When a breaker trips, its toggle must fold even if someone holds the handle at ON. Two fixed plates, one each side of the cradle that lifts the toggle, knock its knee out of line.

Positions are (toward the latch, outward) from the cradle's pivot.

- Fixed points: two 5 mm frame rivets, at (0, 0) and (−9.1, 4.8).
- Target: a spur on the toggle's upper link, 1.5 mm thick. At ON its outer face passes (8.7, 4.8), sloping 19° outward away from the latch. Leave 0.3 to 0.5 mm. The link's rivet then rises 4.2 mm.
- Force: each spring's 96 N, at levers of 7 and 8.9 mm, puts 76 N on a plate, plus the blow.
- Side room: 2.2 mm between cradle and spacer. The plate also guides the cradle.
- Cover: 14.8 mm from the pivot, away from the latch, and 14 mm outward.
- 40,000 a year.

The plate must stay put while the link runs into it. Two eyes of 5.1 mm on the frame's rivets hold it, as one alone would let it turn. Both are pierced in one stroke, so their spacing is right.

From there an arm reaches over the spur and ends in a nose of 2 mm radius, 0.4 mm from the spur at ON. As the cradle rises, the spur meets the nose and the link has to turn. The round nose lets the spur slide while it does so.

The arm is narrowest behind the nose, about 4.4 mm high. With 76 N at 4.3 mm it bears 327 / 6.5 mm³ = 50 MPa, without the blow. The plate is case-hardened to 56 HRC, which protects the nose and the flat side that guides the cradle from wear.

At 2 mm thick it fills the 2.2 mm gap with little play, and covers the link's full 1.5 mm. It is blanked from mild steel and blackened.

CAD program (CadQuery, mm):

```python
"""Kicker. From the cradle's pivot: y away from the latch (the brief counts toward it), z outward.
It sits on two rivets of the frames, and guides the cradle sideways."""

from math import cos, radians, sin
import cadquery as cq

FRAME_RIVET_D = 5
HARDENED_PLAY = 0.1
CRADLE_AT = (4, 51)
CRADLE_SWING = 15
CRADLE_HUB = 5
CRADLE_HEEL = 7
KICKER_AT = (-5.5, 58.1)
KICKER_R = 2
KICKER_T = 2
KICKER_TOP = 12.5


def turned(point, angle, about=(0, 0)):
    """A point given from a pivot, turned by an angle, and counted from the pivot's origin."""
    c, s = cos(radians(angle)), sin(radians(angle))
    return (about[0] + point[0] * c - point[1] * s, about[1] + point[0] * s + point[1] * c)


def less(point, origin):
    return (point[0] - origin[0], point[1] - origin[1])


CRADLE_STOP_AT = turned((CRADLE_HUB + FRAME_RIVET_D / 2, CRADLE_HEEL), -CRADLE_SWING, CRADLE_AT)

KICKER_EYES, KICKER_TIP = [(0, 0), less(CRADLE_STOP_AT, CRADLE_AT)], turned((-KICKER_R, -KICKER_R), 45, less(KICKER_AT, CRADLE_AT))
KICKER_OUTLINE = [(*KICKER_TIP, KICKER_R), (-CRADLE_HUB, KICKER_TIP[1] - KICKER_TIP[0] - CRADLE_HUB, 1), (-CRADLE_HUB, -CRADLE_HUB, CRADLE_HUB),
                  (3, -CRADLE_HUB, 4), *[(KICKER_EYES[1][0] + CRADLE_HUB, KICKER_EYES[1][1] + z, 4) for z in (-3, CRADLE_HUB)],
                  (KICKER_TIP[0] - 3, KICKER_TOP, 2), (KICKER_TIP[0] - 3, KICKER_TIP[1] + 3, 2)]

plate = cq.Workplane("YZ").polyline([p[:2] for p in KICKER_OUTLINE]).close().extrude(KICKER_T / 2, both=True)
for u, v, radius in KICKER_OUTLINE:
    plate = plate.edges("|X").edges(cq.selectors.NearestToPointSelector((0, u, v))).fillet(radius)

eyes = (
    cq.Workplane("YZ")
    .pushPoints(KICKER_EYES)
    .circle((FRAME_RIVET_D + HARDENED_PLAY) / 2)
    .extrude(KICKER_T, both=True)
)

result = plate.cut(eyes)
```
